Closing the left end of a dredger's scoop, this part also carries the idle end of its auger; measured from the auger's axis, the scoop is a 4.8 mm stainless shell of 92.8 mm outer radius, whose floor runs forward to a lip 81 ahead and 128 below, and whose hood ends 60 ahead at the top. A bearing 62 mm across must go in from outside, into a housing 92 across that bolts to the inner face with four M6 on a 76 mm circle at 45 degrees, and a 92 mm cap covers the opening with four M6 on the same circle at 0 and 90. A stone jammed at the auger's rim loads the bearing with 2.5 kN, the end scrapes along walls under water, and 40 are made a year.

The end plate scrapes along concrete, carries a bearing and holds eight threads, so it is a single 9.53 mm plate of 304, laser-cut, then drilled and tapped. Its outline follows the shell 6 mm outside it round the lower back and below the lip, which gives a ledge for the weld and lets the plate take the scrapes before the shell does. The top stands 10 to 12 mm above the shell. The hole is 62.5, so the bearing passes through into its housing and can be changed without cutting the scoop open. That leaves 3.7 mm between the hole and the M6 threads on the 76 mm circle. Each thread has over nine turns in the plate, so the housing can be screwed on from inside and the cap from outside without nuts. But the 3 mm cap and its 6 mm screw heads stand 9 mm out from the plate, so against a bare plate a flat wall would wear the heads first. Two runners of 304 bar, 100 long, 20 wide and 12 thick, are therefore welded level on the outer face with their middles 62 mm above and below the auger's axis; they clear the cap by 6 mm and stand 3 mm past the heads, so the wall rubs on them instead.

The part in OpenSCAD (millimetres):

```openscad
// Left cheek. x points to the rear and y up, with the auger's axis at (-100, 118); the plate's outer face is at z = 0, and the runners stand out toward -z.

$fn = 180;
eps = 0.01;

THIN = 4.76;
HEAVY = 9.53;
SCOOP_R = 88;
FLOOR_SLOPE = 20;
FLOOR_LONG = 120;
AUGER = [-100, 118];
SEAT_Z = AUGER[1] + SCOOP_R + THIN;
HOUSING_PCD = 76;
BEARING_PASS = 62.5;
RUNNER = [100, 20, 12];
RUNNER_OFF = 62;  // they keep a wall off the cap's screw heads, which stand 9 out
CASE_LEAN = 5;

function polar(r, degrees, about = [0, 0]) = about + r * [cos(degrees), sin(degrees)];

function circle_of(pcd, count, first = 0, about = [0, 0]) =
    [for (k = [0 : count - 1]) polar(pcd / 2, first + k * 360 / count, about)];

CASE_ANGLE = 90 - CASE_LEAN;

// Round holes, to be cut from a flat outline.
module holes(d, points) {
    for (p = points) translate(p) circle(d = d);
}

function unit(v) = v / norm(v);

// The arc of radius r that rounds corner p, between its neighbours a and b, counterclockwise.
function corner(a, p, b, r) =
    let (
        u = unit(a - p),
        v = unit(b - p),
        half = acos(u * v) / 2,
        centre = p + r / sin(half) * unit(u + v),
        start = p + r / tan(half) * u - centre,
        first = atan2(start[1], start[0]),
        sweep = 180 - 2 * half,
        n = ceil($fn * sweep / 360)
    )
    [for (k = [0 : n]) polar(r, first + sweep * k / n, centre)];

// A convex polygon, counterclockwise; each corner is rounded by its radius.
module outline(points, radii) {
    n = len(points);
    polygon([
        for (i = [0 : n - 1])
            each corner(points[(i + n - 1) % n], points[i], points[(i + 1) % n], radii[i])
    ]);
}

SCOOP_OUT = SCOOP_R + THIN;
LIP = polar(-FLOOR_LONG, FLOOR_SLOPE, polar(SCOOP_OUT, FLOOR_SLOPE - 90, AUGER));
HOUSING_SCREWS = circle_of(HOUSING_PCD, 4, 45, AUGER);
CAP_SCREWS = circle_of(HOUSING_PCD, 4, 0, AUGER);

// The outline, with the bearing's hole and the threads of the housing and the cap.
module cheek() {
    toe = polar(-6, FLOOR_SLOPE + 70, LIP);
    r = SCOOP_OUT + 6;
    heel = polar(r / cos(45 - FLOOR_SLOPE / 2), FLOOR_SLOPE / 2 - 45, AUGER);
    top = [AUGER[0] + SCOOP_OUT + 6, SEAT_Z + 12];
    difference() {
        outline([toe, heel, top, polar(238, CASE_ANGLE, toe)], [2, r, 60, 4]);
        holes(BEARING_PASS, [AUGER]);
        holes(6, HOUSING_SCREWS);
        holes(6, CAP_SCREWS);
    }
}

module runners() {
    for (side = [1, -1])
        translate([AUGER[0] - RUNNER[0] / 2, AUGER[1] + side * RUNNER_OFF - RUNNER[1] / 2, -RUNNER[2]])
            cube(RUNNER + [0, 0, eps]);
}

union() {
    linear_extrude(HEAVY) cheek();
    runners();  // the runners are welded on
}
```
